- Two bars on a skate's turntable carry the bed of a machine tool and keep it clear of the table.
- Table: 290 mm across, flat steel. For each bar it has two M10 threads, 14 deep and 110 apart, on a line 78 from the centre.
- Load: 15 t in all. On a crooked bed one bar may carry the whole 147 kN.
- The bed offers a flat of 230 x 230 mm, centred on the table.
- The bed may be at most 55 above the table.
- Workshop floors, oil and coolant; hands come near when the machine is set down.
- 600 a year.

A machine bed has to land on steel and on nothing else, so the screws must disappear. Each bar has two counterbores, 18 across and 10.5 deep, which sink an M10 head by 0.5. Under the head 14.5 remains, so a 25 mm screw has 10.5 of thread in the table.

The bar is 200 long and 30 wide. With the holes 78 off the centre, the pair covers 186 x 200, inside the bed's flat and the table's rim. The top face less its counterbores and chamfers is about 5,260 mm², so the full 147 kN gives 28 MPa. A height of 25 lifts the bed well clear of the table.

These are sizes of bright flat bar, so C45 is sawn to length, drilled and counterbored. The upper edges have a 0.5 chamfer for hands. Zinc plating keeps off rust.

The model, in CadQuery:

```python
"""Load bar."""

import cadquery as cq

BAR_L = 200
BAR_W = 30
BAR_H = 25
BAR_SCREW_Y = 55
BAR_CBORE_D = 18
BAR_CBORE = 10.5
CLEARANCE = {3: 3.4, 4: 4.5, 5: 5.5, 6: 6.6, 8: 9, 10: 11, 12: 13.5}
LEAD_IN = 0.5

bar = (
    cq.Workplane("XY")
    .box(BAR_W, BAR_L, BAR_H, centered=(True, True, False))
    .faces(">Z")
    .edges()
    .chamfer(LEAD_IN)
    .faces(">Z")
    .workplane(origin=(0, 0, BAR_H))
    .pushPoints([(0, -BAR_SCREW_Y), (0, BAR_SCREW_Y)])
    .cboreHole(CLEARANCE[10], BAR_CBORE_D, BAR_CBORE)
)

result = bar
```
